Water for a drone's spray lance runs from an elbow to a ball valve through this pipe, 27 L/min at 34 bar with peaks of 83 bar at shut-off, partly mixed with bleach. The two fittings face each other 85 mm apart on one axis, both with 3/8-18 NPT female threads that are wrench-tight at 10 mm. Measured from the elbow's face, two clamps 19 mm long grip it at 31 and 73 mm with a 17.2 mm bore and stop an 8 N m twist from the hose; 300 a year are needed.

With 10 mm screwed into each fitting, the length is 85 + 20 = 105 mm. The clamps fix the outside at 17.2 mm, a standard tube size that also suits the 3/8 in pipe thread.

The wall is set by the thread, which cuts deepest at the tip. With 3.2 mm of wall the bore is 10.8 mm, and about 1.8 mm remain under the thread. At 83 bar that gives 8.3 x 5.4 / 1.8 = 25 MPa. A 2 mm wall would leave only 0.6 mm there. The smaller bore costs little, since the water runs at about 5 m/s.

Stainless 316 stands the diluted bleach only while it passes through: left standing, it pits the steel, first in the crevices of the threads. So clear water must flush the pipe after each job. The tube is cut to length and turned and threaded at both ends, with a true 1:16 taper so that it seals in the fittings with thread sealant. A chamfer starts each thread, and a short plain land lets it run out before the full diameter.

The model, in OpenSCAD:

```openscad
// Feed pipe. z = 0 is its tip in the elbow, 10 inside the elbow's face; z runs toward the valve.

$fn = 96;

X_INLET = 18;
X_VALVE = -110;
VALVE_HALF = 21;
NPT_38 = [17.1, 1.411];
// ASME B1.20.1; from the tip: where the crests reach the pipe's size, the thread's end, wrench-tight
NPT_TAPER = 1 / 16;
NPT_FULL = 7;
NPT_CUT = 13;
ENGAGE = 10;
PIPE_D = 17.2;
PIPE_BORE = 10.8;
ELBOW_LEG = 22;
FEED_LENGTH = X_INLET - ELBOW_LEG - X_VALVE - VALVE_HALF + 2 * ENGAGE;

// Of a taper pipe thread, at a distance from the pipe's tip.
function crest_radius(thread, z) = (thread[0] - (NPT_FULL - z) * NPT_TAPER) / 2;

// The outside of one end, from the tip: chamfer, taper, and a land in which the thread runs out.
function pipe_profile(d, thread) = [
    [crest_radius(thread, 0) - 1.2, 0],
    [crest_radius(thread, 1.2), 1.2],
    [thread[0] / 2, NPT_FULL],
    [thread[0] / 2, NPT_CUT + 2],
    [d / 2, NPT_CUT + 3]
];

d = PIPE_D;
bore = PIPE_BORE;
thread = NPT_38;
length = FEED_LENGTH;

end = pipe_profile(d, thread);

rotate_extrude()
    polygon(concat(
        [[bore / 2, 0]],
        end,
        [for (i = [len(end) - 1 : -1 : 0]) [end[i][0], length - end[i][1]]],
        [[bore / 2, length]]
    ));
```
